The square base frame of a lowered diving sphere needs its two side members. Ballast hangs under the frame's corners. Datum: the frame's centre, at mid-height.

- The member's inner face lies 1060 mm from the centre; nothing may stand out beyond 1165 mm.
- Plates lie flat above and below at each corner, 300 mm apart. The lower one is 15 mm thick and shares the ballast's pull.
- At each corner an upright plate stands square to the frame's diagonal, 1499 mm from the centre. The member ends against it.
- An M20 ballast rod comes up near each end, 850 mm along from the middle and 1120 mm out. It pulls 5.5 kN at rest and twice that in waves; its nut must be reachable from outside.
- Sea water and deck knocks.
- Two for the single frame built this year.

A channel with its back inward and its flanges outward fits all of this. The flanges carry the corner plates, and the open side lets a spanner reach the rod nuts. A box section would hide them and hold water.

The section is 300 mm high to fill the gap between the plates, 90 mm wide and 10 mm thick, in S355. The flange tips end at 1150 mm. The rod hole, 22 mm in the lower flange, lies 60 mm from the back, clear of the web.

The back is 2120 mm long. Both ends are sawn at 45°, shorter toward the flange tips, so the whole section lies against the corner plate. Rods so close to the corners bend the beam little: 11 kN × 0.21 m is 2.3 kN m at most.

Rolled channels of this height have thicker flanges, so this one is welded from three 10 mm plates, with the outer seams ground flush. After sawing only two holes remain to drill.

CAD program (OpenSCAD, mm):

```openscad
// Side beam. The origin is the middle of its back, 1060 mm out from the frame's centre; y is up and z points outward.

$fn = 96;

BALLAST_AT = 850;
ROD_OFF = 270;
BASE_WEB = 1060;
BASE_H = 300;
BASE_FLANGE = 90;
BASE_WALL = 10;
CLEAR_20 = 22;
eps = 0.01;

// A hole down from the origin, through a wall as thick as its depth.
module bore(d, depth) {
    translate([0, 0, -depth - eps])
        cylinder(d = d, h = depth + 2 * eps);
}

// A channel along x with its back on z = 0, sawn to its length at the back.
module channel(height, flange, wall, length, bevel) {
    top = length / 2 - flange * tan(bevel);
    difference() {
        rotate([90, 0, 0])
            linear_extrude(height, center = true)
                polygon([
                    [-length / 2, 0],
                    [length / 2, 0],
                    [top, flange],
                    [-top, flange]
                ]);
        translate([-length / 2 - eps, -height / 2 + wall, wall])
            cube([length + 2 * eps, height - 2 * wall, flange]);
    }
}

SIDE_BEAM_HOLES = [for (s = [-1, 1]) [s * BALLAST_AT, -BASE_H / 2, BALLAST_AT + ROD_OFF - BASE_WEB]];

difference() {
    channel(BASE_H, BASE_FLANGE, BASE_WALL, 2 * BASE_WEB, 45);
    for (p = SIDE_BEAM_HOLES)
        translate(p)
            rotate([90, 0, 0])
                bore(CLEAR_20, BASE_WALL);
}
```
